A scanning radar hangs under a level tube, 20 mm in diameter, between the rear legs of a spraying drone, its axis parallel to the tube and 74 mm below. Taking the back of the radar's 112 mm flange as zero, a drum 69 mm across runs 31 mm backward from it, M4 threads lie on a 43 mm radius at 45° to the upright, and the tube has a level 4.1 mm cross hole at 11.5 mm on the drum's side. Radar and hole lean 5° about the tube with the legs; below, upright and the hole's level are meant in that lean. The radar weighs about 0.6 kg, or 60 N in a hard landing at 10 g; a separate steady holds its front end; and the part, needed 20,000 times a year, is hosed and sprayed with fertiliser.

The part is a plate behind the radar's flange and a sleeve on the tube, in one moulding of glass-filled nylon, which doesn't corrode in fertiliser.

The plate is 4 mm thick and 84 mm wide, with a 69.6 mm opening for the drum and four holes for the flange's screws. It narrows upward to the sleeve. The sleeve is 28 mm across and 21 mm long, so it holds the plate square to the tube.

If the radar swings fore and aft, 60 N × 74 mm = 4.4 N m tries to turn the sleeve. An M4 bolt through sleeve and tube takes this as about 220 N at each tube wall, so the grip needn't rely on friction.

Opening, screw holes and sleeve bore all run along the tube, so the mould opens straight without slides. The bore tapers from 20.7 to 20.3 mm for release. Only the bolt hole crosses the pull, and it is drilled.

CAD program (CadQuery, mm):

```python
"""Radar hanger."""

from math import radians, tan
import cadquery as cq

HANGER_X, HANGER_D = (-64, 80), 28
BAR_SLEEVE = (20, 1.8)
DRUM_D = 69
RADAR_PLATE = 4
RADAR_BOLT_R = 43
REAR_RADAR_X, REAR_RADAR_DROP = 71, 74


def peg(z0, z1, d, draft=0):
    """An upright boss or core pin, d across at z0, which narrows toward z1 by its draft."""
    length = abs(z1 - z0)
    way = cq.Vector(0, 0, 1 if z1 > z0 else -1)
    return cq.Solid.makeCone(d / 2, d / 2 - length * tan(radians(draft)), length, cq.Vector(0, 0, z0), way)


def hanger(plate, z0):
    """A plate under a sleeve on the tube. The origin is on the tube's axis, 5 mm behind the back of the radar's flange; z runs backward along the tube, y up."""
    part = (
        cq.Workplane("XY")
        .add(plate)
        .toPending()
        .extrude(4, taper=1.5)
        .translate((0, 0, z0))
        .union(cq.Workplane(obj=peg(z0, 11, HANGER_D, 0.6)))
        .union(cq.Workplane(obj=peg(z0, z0 - 5, HANGER_D, 0.6)))
    )
    bore = cq.Solid.makeCone(
        (BAR_SLEEVE[0] + 0.7) / 2, (BAR_SLEEVE[0] + 0.3) / 2, 16 - z0, cq.Vector(0, 0, z0 - 5)
    )
    drum = peg(z0, z0 + 4, DRUM_D + 0.4 + 0.15, 1).translate(cq.Vector(0, -REAR_RADAR_DROP, 0))
    radar_bolts = (
        cq.Workplane("XY", origin=(0, -REAR_RADAR_DROP, z0))
        .polarArray(RADAR_BOLT_R, 45, 360, 4)
        .circle((4.5 + 0.15) / 2)
        .extrude(4, taper=1)
    )
    hanger_bolt = (
        cq.Workplane("YZ", origin=(0, 0, 6.5))
        .circle(4.1 / 2)
        .extrude(HANGER_D / 2 + 3, both=True)
    )
    return (
        part.cut(cq.Workplane(obj=bore))
        .cut(cq.Workplane(obj=drum))
        .cut(radar_bolts)
        .cut(hanger_bolt)
    )


low = -REAR_RADAR_DROP
corners = [(-11, 0), (-42, low + 40), (-42, low - 42), (42, low - 42), (42, low + 40), (11, 0)]
plate = cq.Wire.makePolygon([cq.Vector(x, y, 0) for x, y in corners], close=True)
plate = plate.fillet2D(18, [v for v in plate.Vertices() if v.Y < low])
plate = plate.fillet2D(12, [v for v in plate.Vertices() if low < v.Y < -1])

result = hanger(plate, REAR_RADAR_X + RADAR_PLATE - HANGER_X[1])
```
